Six small supports hold up the ring on which a drone's lid closes. Radii count from the body's axis, heights from the arms' plane.

- Below: the top of a welded 6061 frame of box tube, flat at height 30, from radius 113 to 157.
- Above: a 2 mm ring with its underside at 45.2, over a hatch of radius 128. At each support it has a lug that reaches in to radius 123, and a notch, open outward from radius 129.4 (at the lid's hinge it ends at 139.4), whose width is cut to suit. The notch must set the ring's angle. A cover lies on the ring at 47.2.
- At one of the six, the ring has a tongue that reaches in further, to radius 110, and the lid's catch sits in it at radius 120. Its nut, 13 mm across flats and 4 mm high, lies under the ring, down to height 41.2.
- In two of the six, a 1.5 mm cord that stops the lid is knotted behind the support, at radius 129 and height 35.5. It pulls with up to 85 N, of which 64 N is square to the support's face.
- All six are to be alike: 1,200 a year.

The frame is 6061 and welded anyway, so the rib is a flat piece of 2 mm 6061 cut by laser and welded on edge. It stands radially, so it blocks little of the hatch.

The foot runs from radius 124 to 132.5. The cord decides whether that is enough: 64 N at 5.5 mm above the weld bends the 8.5 x 2 mm foot with 62 MPa, under the 110 I allow beside a weld. From the foot the inner edge leans out to the hatch's radius, which makes room for the catch's nut. A flat of the nut clears the rib by 0.45 mm, but a corner could reach up to 0.5 mm into it, so the nut must be set with a flat toward the rib. Seen from above, all of the rib that stands inside the hatch's radius lies under the ring.

The top has a step at 45.1, which leaves 0.1 mm of glue under the ring. Outside it a 3 mm tenon rises into the notch and stops 0.2 mm under the cover. The 3.2 mm hole passes the cord and holds its knot. All six ribs have it, which keeps them one part.

CAD program (build123d, mm):

```python
"""Rib. It stands on the frame, and carries the ring. x is the radius from the body's axis, y the height from the arms' plane."""

from build123d import *

BOND = 0.1  # glue line
PLATE_T = 2
HULL_WALL = 0.8
SHOULDER = (26, 48)  # width and height of the ellipse at the cover's edge; its height is the cover's top
HATCH_R = 128
LAND_Z = SHOULDER[1]
FRAME_BOX = (50, 60)
FRAME_TOP = FRAME_BOX[1] / 2
STAY_HOLE = 3.2
STAY_ANCHOR = (129, 35.5)  # the cord's hole, in every rib: radius and height
RIB_T, RIB_FOOT, RIB_POST, RIB_TENON = 2, 124, 132.5, 129.5

top = LAND_Z - HULL_WALL - PLATE_T - BOND
with BuildPart() as rib:
    with BuildSketch():
        Polygon((RIB_FOOT, FRAME_TOP), (RIB_POST, FRAME_TOP), (RIB_POST, top + PLATE_T - BOND), (RIB_TENON, top + PLATE_T - BOND), (RIB_TENON, top),
                (HATCH_R, top), align=None)
        with Locations(STAY_ANCHOR):
            Circle(STAY_HOLE / 2, mode=Mode.SUBTRACT)
    extrude(amount=RIB_T)

result = rib.part
```
